- Joins the steered nose strut of an unmanned aircraft to the two plates that hold its wheel.
- Datum: steering axis x = 0, x aft; foot of the strut z = 0.
- Strut: 12 mm steel tube, 2.5 wall, upright. It is cross-drilled for a hardened 4 × 20 dowel lying sideways at z = 15.
- Wheel plates: flat inner faces at y = ±16.5, each held by two M4 screws at x = −20, z = 7 and z = 23.
- The wheel's axle lies 47 mm behind the steering axis. The tyre's top is 17 mm below z = 0.
- Hard landing: 155 N upward and 75 N sideways at the wheel. The sideways load also twists the joint by 75 × 0.047 = 3.5 N m.
- Outdoors, with grit and rain. 20 a year.

Twenty a year don't pay for a casting, and the fits matter, so I mill it from 6061-T6 bar. The whole outline is one profile 30 mm high, which is milled in two set-ups; the holes come afterwards in a jig.

The profile is a T. A bar 14 × 33 carries the wheel plates, with M4 threads 9 mm deep from each side. A neck 20 wide leads back to a round boss of 10 mm radius on the strut. The inner corners have 4.5 mm radii, so an 8 mm cutter can make them and no notch is left at the neck.

The 12.03 mm bore holds the strut over the full 30 mm, which takes the bending. Twist and upward load go through the dowel. Twist puts 3.5 N m / 16 mm = 219 N on each side, 14 MPa on the 4 mm wall. The dowel's hole is 0.02 mm undersize, so it can't work loose.

The model, in build123d:

```python
"""Knuckle."""

from build123d import *

UP = (0, 0, 1)
LEFT = (0, -1, 0)
SIDES = (-1, 1)
DOWEL_GRIP = 0.02
WHEELS = {"main": dict(d=115, wide=30, hub=62, axle=8, bearing=(8, 22, 7), web=8, holes=14), "nose": dict(d=92, wide=24, hub=52, axle=6, bearing=(6, 19, 6), web=7, holes=11)}
STRUT_X = 110
STRUT_D = 12
STRUT_FOOT = 109
STRUT_BORE = STRUT_D + 0.03
KNUCKLE_H, KNUCKLE_BAR, FORK_SCREWS, FORK_X = 30, (83, 97), (116, 132), 90
FORK_HALF = WHEELS["nose"]["web"] * 1.5 + WHEELS["nose"]["bearing"][2]


def bore(point, way, d, depth):
    """A hole's room, from a point along a way."""
    return Solid.make_cylinder(d / 2, depth, Plane(point, z_dir=way))


def patch(*boxes, radius=0):
    """Rectangles, each from one corner to the other."""
    with BuildSketch() as sketch:
        for x0, y0, x1, y1 in boxes:
            with Locations(((x0 + x1) / 2, (y0 + y1) / 2)):
                RectangleRounded(abs(x1 - x0), abs(y1 - y0), radius) if radius else Rectangle(abs(x1 - x0), abs(y1 - y0))
    return sketch.sketch


KNUCKLE_BOSS = 10
KNUCKLE_TAPS = [((FORK_X - STRUT_X, side * FORK_HALF, z - STRUT_FOOT), (0, -side, 0), 4, 9) for side in SIDES for z in FORK_SCREWS]
KNUCKLE_PIN = (0, KNUCKLE_BOSS, KNUCKLE_H / 2), LEFT, 4 - DOWEL_GRIP, 2 * KNUCKLE_BOSS


def knuckle_outline():
    front, back = (x - STRUT_X for x in KNUCKLE_BAR)
    with BuildSketch() as outline:
        add(patch((front, -FORK_HALF, back, FORK_HALF), (back, -KNUCKLE_BOSS, 0, KNUCKLE_BOSS)))
        Circle(KNUCKLE_BOSS)
        fillet([v for v in outline.vertices() if abs(v.X - back) < 0.01 and abs(v.Y) < FORK_HALF - 1], 4.5)
    return outline.sketch


with BuildPart() as knuckle:
    extrude(knuckle_outline(), KNUCKLE_H)
    add([bore(*hole) for hole in [((0, 0, 0), UP, STRUT_BORE, KNUCKLE_H), KNUCKLE_PIN, *KNUCKLE_TAPS]], mode=Mode.SUBTRACT)

result = knuckle.part
```
